- Purpose: stop laser light that passes a workpiece. The screen swings aside on a gate after each cycle.
- Datum: hinge axis for distances, floor for heights.
- Beams of 500 W, out of focus, can land from 590 to 1,160 mm out and from 2,060 to 3,250 mm up. A laser emits only while its scan mirror sweeps the beam. Leave a margin all round.
- Carried by two horizontal steel arms, 25 mm square, behind the screen and plug-welded to it. They run from 20 to 1,240 mm out, at heights of 2,345 and 3,105 mm.
- A safety switch's target sits on the front at 500 mm out, 2,165 mm up, on two M4 screws 28 mm apart horizontally.
- Two stops meet the front 36 mm to each side of the target, with about 80 N in all.
- Keep within 1,350 mm of the hinge.
- People can touch the edges. Ten a year.

Acrylic could char under a stray 500 W beam, so the screen is steel: DC01, 1.5 mm thick, laser-cut and bent. A beam at rest could in time burn through this, so the screen relies on the sweep. The face weighs 1.016 x 1.52 x 11.8 = 18 kg and the flanges 1 kg: 19 kg in all, light enough for the arms.

It measures 1,016 x 1,520 mm and covers 244 to 1,260 mm out and 1,830 to 3,350 mm up. The smallest margin round the beams is 100 mm, at the free edge and the top.

A sheet this large would flap when the gate stops, so three edges carry 25 mm flanges, turned back on the arms' side. The edge toward the hinge stays flat, because the arms enter there. The corners are relieved by 2 mm so that the bends don't tear. Two 4.5 mm holes take the target's screws. The plug welds can reach the arms only through holes in the sheet, so six of 8 mm lie along the middle of each arm, from 300 to 1,200 mm out and 180 mm apart. They are filled with weld, so that no light passes. The cut edges, but not the round holes, are broken by 0.3 mm for the hand.

CAD program (build123d, mm):

```python
"""Gate screen. A sheet with square flanges.

The origin lies on the front face, 750 mm out from the hinge axis and 2,590 mm above the floor.
x points toward the hinge, y up and z toward the arms. The edge without a flange ends 4 mm short of the nominal width.
"""

import math
from build123d import *

BOTH = (-1, 1)
PROFILE = 45
HALF = PROFILE / 2
BEAM_Z = 2165
SCREEN_TOP = 3350
GATE_SCREEN_W, GATE_SCREEN_H, GATE_SCREEN_X, GATE_FLANGE = 1020, 1520, 1150, 25
GATE_SWITCH_X = 900
GATE_ARM_Z = (2345, 3105)
PLUG_D, PLUG_PITCH, PLUGS = 8, 180, 6  # holes along each arm, which the plug welds fill
CABIN_X = 2755
FRONT_BAY = 970
CABIN_XS = [CABIN_X + HALF + k * FRONT_BAY for k in range(3)]
STRUT_L = 2 * FRONT_BAY - PROFILE
SHEET = 1.5
SHEET_R = 2.5
EDGE_BREAK = 0.3  # on the cut edges that a hand meets
WINDOW_W = 535
WINDOW_H = 1285
WINDOW_R = 150
DOOR_GAP = 5
DOOR_FLANGE = 15
DOOR_W, DOOR_H = FRONT_BAY - PROFILE - 2 * DOOR_GAP, STRUT_L - 2 * DOOR_GAP
DOOR_X = (CABIN_XS[0] + CABIN_XS[1]) / 2
HINGE_REACH = HALF + DOOR_GAP / 2
HINGE_SCREWS = 30
HINGE_Z = (-650, 650)
HINGE_X = CABIN_XS[1] - HINGE_REACH
HANDLE_X = -390
HANDLE_PITCH = 120
STRIKER_X, STRIKER_SCREWS, DOOR_EARTH = -442, 28, (400, -760)
CLEAR = {3: 3.4, 4: 4.5, 5: 5.5, 6: 6.6, 8: 9, 10: 11}
WINDOW = [(0, 0, WINDOW_W, WINDOW_H, WINDOW_R)]
CORNER_RELIEF = 2
DOOR_HINGE_HOLES = [(HINGE_X - HINGE_REACH - DOOR_X, z + s * HINGE_SCREWS / 2) for z in HINGE_Z for s in BOTH]
TRAYS = {  # width, height, flange, the edges that have one (by their outward angle), cut-outs
    "Door": (DOOR_W, DOOR_H, DOOR_FLANGE, (0, 90, 180, 270), WINDOW + [(x, y, CLEAR[5]) for x, y in DOOR_HINGE_HOLES] + [(HANDLE_X, s * HANDLE_PITCH / 2, CLEAR[6]) for s in BOTH]
             + [(STRIKER_X, s * STRIKER_SCREWS / 2, CLEAR[4]) for s in BOTH] + [(*DOOR_EARTH, CLEAR[6])]),
    "Gate screen": (GATE_SCREEN_W, GATE_SCREEN_H, GATE_FLANGE, (90, 180, 270),
                    [(GATE_SCREEN_X - GATE_SWITCH_X + s * STRIKER_SCREWS / 2, BEAM_Z - SCREEN_TOP + GATE_SCREEN_H / 2, CLEAR[4]) for s in BOTH]
                    + [((k - (PLUGS - 1) / 2) * PLUG_PITCH, z - SCREEN_TOP + GATE_SCREEN_H / 2, PLUG_D) for z in GATE_ARM_Z for k in range(PLUGS)])}


def flat(edge, cuts=()):
    """A sketch of one outline, a shape or a list of corners, less its cut-outs."""
    with BuildSketch() as sketch:
        for shape, mode in [(edge, Mode.ADD), *[(cut, Mode.SUBTRACT) for cut in cuts]]:
            if isinstance(shape, list):
                add(outline(shape), mode=mode)
                continue
            with Locations(shape[:2]):
                if len(shape) == 3:
                    Circle(shape[2] / 2, mode=mode)
                else:
                    RectangleRounded(*shape[2:], mode=mode)
    return sketch.sketch


def bend_section(radius, angle):
    """A bend in sheet of thickness SHEET that starts at the origin and turns up."""
    with BuildSketch() as section:
        with Locations((0, radius + SHEET)):
            Circle(radius + SHEET)
            Circle(radius, mode=Mode.SUBTRACT)
        Rectangle(radius + SHEET, (radius + SHEET) * angle / 90, align=Align.MIN, mode=Mode.INTERSECT)
    return section.sketch


def outline(points):
    """A sketch through corners (x, y) or, rounded, (x, y, radius)."""
    with BuildSketch() as sketch:
        with BuildLine():
            Polyline(*[p[:2] for p in points], close=True)
        make_face()
        for x, y, radius in (p for p in points if len(p) == 3):
            fillet(sketch.vertices().sort_by_distance((x, y))[0], radius)
    return sketch.sketch


def block(low, high, mode=Mode.ADD):
    """A box between two corners, in the part that is being built."""
    with Locations(low):
        Box(*(b - a for a, b in zip(low, high)), align=Align.MIN, mode=mode)


def bent_rims(part, thickness):
    """The cut edges on both sides of a bent sheet, without those of round holes."""
    across = part.edges().filter_by(lambda edge: math.isclose(edge.length, thickness, abs_tol=0.001))
    cut_faces = part.faces().filter_by(lambda face: any(edge in across for edge in face.edges()))
    return [edge for edge in cut_faces.edges() if edge not in across and not edge.is_closed]


name = "Gate screen"

width, height, flange, edges, cuts = TRAYS[name]
outer = SHEET_R + SHEET
w, h = width - 2 * outer, height - 2 * outer
with BuildPart() as part:
    with BuildSketch():
        Rectangle(w, h - 2 * CORNER_RELIEF)
        Rectangle(w - 2 * CORNER_RELIEF, h)
        for cut in cuts:
            add(flat(cut), mode=Mode.SUBTRACT)
    extrude(amount=SHEET)
    for angle in edges:
        reach, length = (h, w) if angle % 180 else (w, h)
        edge, length = Rot(0, 0, angle) * Pos(reach / 2, 0, 0), length - 2 * CORNER_RELIEF
        extrude(edge * Plane.XZ.location * bend_section(SHEET_R, 90), length / 2, both=True)
        with Locations(edge):
            block((SHEET_R, -length / 2, outer), (outer, length / 2, flange))
    chamfer(bent_rims(part, SHEET), EDGE_BREAK)

result = part.part
```
